Job: grip the inlet cap of a resuscitator bag so that the bag cannot wander while a machine squeezes it.

1. The cap is 74 mm across and straight for 11 mm, between a 77 mm shoulder and the bevel at its end. Caps vary a little.
2. The holder is a 4 mm wire bent to a hoop of 41 mm centreline radius over 120 degrees, concentric with the cap. Its straight lead comes in along the tangent at one end. The two stay together for good.
3. The bag weighs up to 0.5 kg with valves and hose. Its middle lies 89 mm to the side of the ring, so the ring also takes 0.44 N m of tilt.
4. Staff change the bag by hand, without tools.
5. It is wiped between patients. We need 100 a year.

The ring must open for a new bag and then close on it, so it is a split band drawn together by a thumb screw. PETG suits the flexing, and printing it flat lays the beads round the band, along the bending.

The bore is 74.4 mm, and the band is 10 mm wide to fit the cap's straight length. Taking up the 0.4 mm needs only 1.3 mm of circumference, so the 5 mm slit leaves room for smaller caps. Lugs of 7.5 mm on each side take an M3 x 20 thumb screw, with a threaded insert in the far one.

The wire lies in a groove 4.2 mm wide, cut into the edge and open at one end for the straight lead. It leaves 1.7 mm of band over the bore, and glue holds it. The hoop stiffens its own third of the ring; the slit lies well away from it, so the rest can still spring.

CAD program (CadQuery, mm):

```python
"""Inlet ring."""

import cadquery as cq

PLAY = 0.2  # a side round the cap, but in all across the wire's groove
BOSS_D = 8.4
INSERT_D, INSERT_LENGTH = 4, 6
M3_CLEAR = 3.4
INLET_D = 74
INLET_RING_SIZE = (84, INLET_D + 2 * PLAY, 10)
RING_SLIT = 5
RING_LUG = 7.5
RING_SCREW_AT = 47.5
HOOP_R = 41
HOOP_FROM = 240
HOOP_ARC = 120
STEM_D = 4


def rod(d, start, end):
    """A cylinder along the screw's axis."""
    return cq.Workplane("YZ", origin=(start, RING_SCREW_AT, 0)).circle(d / 2).extrude(end - start)


def band(outside, bore, width):
    return (
        cq.Workplane("XY", origin=(0, 0, -width / 2))
        .circle(outside / 2)
        .circle(bore / 2)
        .extrude(width)
        .edges("%CIRCLE")
        .fillet(1)
    )


outside, bore, width = INLET_RING_SIZE
reach = RING_SLIT / 2 + RING_LUG

lug = (
    cq.Workplane("XY")
    .box(2 * reach, outside / 4, width)
    .edges("|Z")
    .fillet(2)
    .translate((0, RING_SCREW_AT + BOSS_D / 2 - outside / 8, 0))
    .cut(cq.Workplane("XY").cylinder(width, (outside + bore) / 4))
)
slit = cq.Workplane("XY").box(RING_SLIT, outside / 2, width).translate((0, RING_SCREW_AT, 0))

groove = (
    cq.Workplane("XZ")
    .moveTo(HOOP_R + STEM_D, 0)
    .slot2D(3 * STEM_D + PLAY, STEM_D + PLAY)
    .revolve(HOOP_ARC + 10, (0, 0), (0, 1))
    .rotate((0, 0, 0), (0, 0, 1), HOOP_FROM)
)
# open where the stem comes in
opening = (
    cq.Workplane("XY")
    .box(width, outside / 2, width, centered=False)
    .translate((HOOP_R - (STEM_D + PLAY) / 2, -outside / 2, -(STEM_D + PLAY) / 2))
    .rotate((0, 0, 0), (0, 0, 1), HOOP_FROM)
)

result = (
    band(*INLET_RING_SIZE)
    .union(lug)
    .cut(slit)
    .cut(rod(M3_CLEAR, -reach, reach))
    .cut(rod(INSERT_D, reach - INSERT_LENGTH, reach))
    .cut(groove)
    .cut(opening)
)
```
